Design the lid of a switchgear cabinet that rides under the hood of an outdoor vehicle and must keep dust and splashes out to IP54. The cabinet is an open-topped steel box, 440 x 400 mm outside. Take its centre and its rim as datum. On each 440 mm wall, two M5 threaded posts stand 2 mm out, 150 mm either side of the middle and 12 mm below the rim. Foam tape 12 mm wide and 5 thick seals on the rim and should work at 3.5 mm. On the 400 mm ends, cable frames stand 5 mm proud and reach up to 30 mm below the rim. The lid comes off for service, and the vehicle shakes. Sixty a year.

A shallow tray with its skirt turned down suits the side posts: the screws go in sideways and never pierce the seal. It is laser-cut from 1.5 mm DC01, bent on four sides and powder coated.

The skirt stands 2.25 mm off the walls, which is the posts' 2 mm and 0.25 of play, so the lid measures 447.5 x 407.5 outside. Its 5.5 mm holes lie 17 mm below the top face. That puts the inside of the top 3.5 mm above the rim and squeezes the foam by 30%.

The skirt is 28 mm deep. It reaches 23 mm below the rim, sheds drips past the joint and still clears the cable frames by 7 mm. The corners are left open by 4 mm as bend relief. They lie outside the line where the rim presses the foam, so they need no welding.

The part in CadQuery (millimetres):

```python
"""Cabinet lid, drawn upside down about the cabinet's centre: z = 0 is its outer top face, which sits 5 above the rim, and the skirt runs toward +z.
The corners of its skirt stay open: they lie outside the seal."""

import cadquery as cq

BEND_R = 2
DOOR_T = 1.5
CABINET = (440, 400, 190)
LID_SCREW_X = 150
LID_SKIRT = 28
LID_SCREW_Z = CABINET[2] - 12
LID_Z = CABINET[2] + 5
LID_POST, LID_PLAY = 2, 0.25  # the lid's skirt clears the walls by both, and is screwed to four posts that stand out by the first


def folded(plane, half, run):
    """A channel of bent sheet, half wide and run long to each side of the centre."""
    outer, inside = BEND_R + DOOR_T, half - DOOR_T
    return (
        cq.Workplane(plane)
        .moveTo(-half, LID_SKIRT)
        .lineTo(-half, outer)
        .tangentArcPoint((outer, -outer))
        .lineTo(half - outer, 0)
        .tangentArcPoint((outer, outer))
        .lineTo(half, LID_SKIRT)
        .lineTo(inside, LID_SKIRT)
        .lineTo(inside, outer)
        .tangentArcPoint((-BEND_R, -BEND_R))
        .lineTo(outer - half, DOOR_T)
        .tangentArcPoint((-BEND_R, BEND_R))
        .lineTo(-inside, LID_SKIRT)
        .close()
        .extrude(run, both=True)
    )


CLEAR = {3: 3.4, 4: 4.5, 5: 5.5, 6: 6.6, 8: 9, 10: 11, 12: 13.5, 16: 17.5}

x, y = (side / 2 + LID_POST + LID_PLAY + DOOR_T for side in CABINET[:2])
relief = BEND_R + DOOR_T + 0.5

screws = (
    cq.Workplane("XZ")
    .pushPoints([(at, LID_Z - LID_SCREW_Z) for at in (-LID_SCREW_X, LID_SCREW_X)])
    .circle(CLEAR[5] / 2)
    .extrude(CABINET[1], both=True)
)
lid = folded("YZ", y, x - relief).union(folded("XZ", x, y - relief)).cut(screws)

result = lid
```
